- Front cross wall of a driverless pallet vehicle's welded frame; it carries the mast.
- Datum: floor and centreline. Side plates' inner faces at ±520, from 35 up; keep below 472.
- A drive unit swings between two lengthwise cheeks, outer faces ±280, tops at 355.
- Mast feet on the front face: M10 screws at ±465, heights 175, 235, 295, 355. Mast and electrics: about 70 kg.
- Castor plates meet the rear face at 135 to 145 high and push up with as much as 4.5 kN each.
- M6 screw heads pass through at ±490, height 205.
- Devices: M5 at (-400, 400 ±42) and (370, 250 ±42); M4 at (-375 ±38, 240).
- A cable raceway, 50 wide, ends on the rear face at 193, height 402. Cables pass above the drive and at both sides.
- 40 a year, indoors.

The wall has to join both sides of the frame and still leave the drive unit free, so it becomes an arch: 1,040 wide, 35 to 470 high, with an opening 560 wide up to 355. Its legs stand against the cheeks' outer faces and its bridge lies on their tops, so all those edges can be welded.

I cut it from 10 mm S235. That gives the mast's M10 threads one diameter of engagement in the plate itself, with no nuts behind it. Laser cutting makes the outline, windows and larger holes in one go; the M4 and M5 tapping holes, much smaller than the plate is thick, are drilled.

The bridge is 115 high. A cable window 50 high leaves 35 below it and 30 above, and ends at 158, which keeps solid plate behind the raceway. Each leg has a window for motor cables at 305 to 345 and another low down. All windows have corner radii of 15 or 20. The holes at ±490 are 13.5, so a 10 mm screw head goes through.

The model, in CadQuery:

```python
"""Bulkhead. X across the vehicle, Y up; the drive unit swings in its arch."""

import cadquery as cq

CLEAR = 35
NOTCH_Z = 472
SIDE_Y = 520
BULKHEAD_T = 10
CHEEK_Y, CHEEK_T, CHEEK_TOP = 270, 10, 355
RACEWAY_Y = 193
MOTOR_WINDOW = (310, 430, 305, 345, 15)
MAST_BOLT_Y = 465
MAST_BOLT_ZS = (175, 235, 295, 355)
BRACKET_Y, BRACKET_ZS = 490, (205, 560)
CONTACTOR_EARS = ((-38, 0), (38, 0))
ISOLATOR_AT, CHARGE_AT, HORN_AT, BOX_EARS = (-400, 400), (-375, 240), (370, 250), ((0, -42), (0, 42))
SIDES = (-1, 1)


def about(centre, points):
    return [(centre[0] + x, centre[1] + y) for x, y in points]


def holes(places, d):
    """Through holes."""
    return cq.Workplane("XY").pushPoints(places).circle(d / 2).extrude(BULKHEAD_T)


def window(x0, x1, y0, y1, r):
    return (
        cq.Workplane("XY")
        .center((x0 + x1) / 2, (y0 + y1) / 2)
        .rect(abs(x1 - x0), abs(y1 - y0))
        .extrude(BULKHEAD_T)
        .edges("|Z")
        .fillet(r)
    )


def mirrored(*half):
    """Corners of a symmetric outline from those on its +X side."""
    return [*half, *[(-x, y) for x, y in reversed(half)]]


arch = CHEEK_Y + CHEEK_T
part = (
    cq.Workplane("XY")
    .polyline(mirrored((arch, CHEEK_TOP), (arch, CLEAR), (SIDE_Y, CLEAR), (SIDE_Y, NOTCH_Z - 2)))
    .close()
    .extrude(BULKHEAD_T)
    .cut(window(-250, RACEWAY_Y - 35, CHEEK_TOP + 35, NOTCH_Z - 32, 20))
)
for s in SIDES:
    part = part.cut(window(s * MOTOR_WINDOW[0], s * MOTOR_WINDOW[1], *MOTOR_WINDOW[2:]))
    part = part.cut(window(s * 320, s * 480, 65, 110, 15))

result = (
    part.cut(holes([(s * MAST_BOLT_Y, z) for s in SIDES for z in MAST_BOLT_ZS], 10))
    .cut(holes([(s * BRACKET_Y, BRACKET_ZS[0]) for s in SIDES], 13.5))
    .cut(holes([p for centre in (ISOLATOR_AT, HORN_AT) for p in about(centre, BOX_EARS)], 5))
    .cut(holes(about(CHARGE_AT, CONTACTOR_EARS), 4))
)
```
